Between a steel spindle and the plastic wheel of a garden robot, this part passes on 3 N m, with peaks of 6 N m, in both directions and in wet grass. The spindle is 12 mm thick with two flats 8.2 mm apart, which begin at a shoulder; measured outward from there, the wheel's web lies from 10 to 13 mm, and its glass-filled polypropylene boss has room for a recess up to 30 mm across behind the web. An M8 lock nut with a 24 mm washer must clamp the web firmly from outside. Each robot has two, so 60,000 are needed a year.

The spindle's own flats are too small to drive plastic: over the hub's length they press with about 19 MPa at 3 N m. Steel bears that, so the hub takes the flats in its bore and hands the torque on through something larger.

That is a hexagon, 24 mm across flats and 10 mm long. Its rounded corners leave 12.1 mm of flat on each side, so the highest pressure on the plastic is 3,000 / (10 x 12.1² / 2) = 4 MPa, and twice that at the peak.

A 16 mm neck passes through the web and centres it. It ends at 12.7 mm, 0.3 mm short of the web's outer face, so the washer presses on the web and never on the neck. The bore has 0.1 mm of play and slides on by hand.

Both outlines and the flatted bore run straight along the axis. The part can therefore be pressed from stainless powder and sintered, with no milling, which pays at 60,000 a year.

CAD program (FreeCAD, mm):

```python
"""Wheel hub. It takes the torque from the spindle's flats, and gives it to the wheel through a hexagon.
z runs outward along the spindle, whose shoulder lies at z = 45."""

import math
import FreeCAD as App
import Part
from FreeCAD import Vector

BEARING_D = 12
SPINDLE_AF = 8.2
HUB_Z = 45
WEB_Z = 55
WEB_T = 3
WHEEL_HUB_AF = 24
WHEEL_HUB_NECK_D = 16
WHEEL_HUB_PLAY = 0.1


def spaced(count, start=0):
    return [start + 360 * k / count for k in range(count)]


def hexagon(af, r, z0, z1):
    """A hexagonal prism with a corner on +x and its upright edges rounded by r."""
    points = [Vector(af / math.sqrt(3) * math.cos(math.radians(a)), af / math.sqrt(3) * math.sin(math.radians(a)), z0)
              for a in spaced(6)]
    prism = Part.Face(Part.makePolygon(points + points[:1])).extrude(Vector(0, 0, z1 - z0))
    upright = [e for e in prism.Edges if abs(e.CenterOfMass.z - (z0 + z1) / 2) < 1e-4]
    return prism.makeFillet(r, upright)


NUT_Z = WEB_Z + WEB_T
WHEEL_HUB_END = NUT_Z - 0.3                 # short of the web's face: the lock nut, at 5 N m, clamps the web on the hub with 13 MPa


def wheel_hub_bore(z0, z1):
    flat = (SPINDLE_AF + WHEEL_HUB_PLAY) / 2
    r = (BEARING_D + WHEEL_HUB_PLAY) / 2
    x = math.sqrt(r**2 - flat**2)
    profile = Part.Wire([
        Part.LineSegment(Vector(-x, -flat, z0), Vector(x, -flat, z0)).toShape(),
        Part.Arc(Vector(x, -flat, z0), Vector(r, 0, z0), Vector(x, flat, z0)).toShape(),
        Part.LineSegment(Vector(x, flat, z0), Vector(-x, flat, z0)).toShape(),
        Part.Arc(Vector(-x, flat, z0), Vector(-r, 0, z0), Vector(-x, -flat, z0)).toShape(),
    ])
    return Part.Face(profile).extrude(Vector(0, 0, z1 - z0))


hub = hexagon(WHEEL_HUB_AF, 1.5, HUB_Z, WEB_Z)
neck = Part.makeCylinder(WHEEL_HUB_NECK_D / 2, WHEEL_HUB_END - WEB_Z, Vector(0, 0, WEB_Z))
hub = hub.fuse(neck).removeSplitter()
hub = hub.cut(wheel_hub_bore(HUB_Z, WHEEL_HUB_END))

result = hub
Part.show(result)
```
